Keep a camera's window in its housing, and let a technician take it out again with a pin spanner.

All depths are from the housing's mouth. The housing is 316 stainless. Its mouth has an M68 × 1 thread to 6 mm deep, then a relief to 8 mm. There lies the front face of a flat acrylic window, 64 mm across. The camera looks through the middle 51 mm, which has to stay free, and it zooms out wide.

At depth the sea presses the window inwards onto its own shoulder, so you carry none of that. On a hot deck the air inside may push out with 0.2 bar. The mouth gets knocked against steel and concrete. Yearly need: 12.

The load is small: 0.02 MPa on a 64 mm window is 64 N. What matters is knocks and the view.

The ring is turned from 316 tube, with an M68 × 1 thread outside and a 51 mm bore. It rests on the window's rim and ends 1 mm below the mouth, so a knock lands on the housing. About four turns of thread engage, ample for 64 N. The bore's front edge has a 1.5 mm bevel, which keeps it out of a wide picture.

Two blind holes, 2.5 mm across and 3 deep, take the pin spanner. They lie 30.7 mm from the axis, in the solid between bore and thread.

Stainless in stainless can gall. The thread is therefore greased and the ring only nipped up; it has nothing to clamp hard.

The part in FreeCAD (millimetres):

```python
"""Zoom ring."""

import FreeCAD as App
import Part
from FreeCAD import Vector

UP = Vector(0, 0, 1)
SIDES = (-1, 1)
ZOOM = (76, 128, 68, 64, 17, 51)
RING_L = 8


def turned(profile):
    """Revolves a profile of (radius, z) about the z axis."""
    points = [Vector(r, 0, z) for r, z in profile]
    face = Part.Face(Part.makePolygon(points + points[:1]))
    return face.revolve(Vector(0, 0, 0), UP, 360)


def holes(points, out, d, depth):
    """Holes from points on a face that looks along out."""
    return [Part.makeCylinder(d / 2, depth, p, -out) for p in points]


def port_ring(sizes):
    t, eye = sizes[2] / 2, sizes[5] / 2
    body = turned([(eye, -RING_L), (t - 0.7, -RING_L), (t, 0.7 - RING_L), (t, -1.7), (t - 0.7, -1), (eye + 1.5, -1), (eye, -2.5)])
    return body.cut(holes([Vector(0, s * (t - 3.3), -1) for s in SIDES], UP, 2.5, 3))


result = port_ring(ZOOM)
Part.show(result)
```
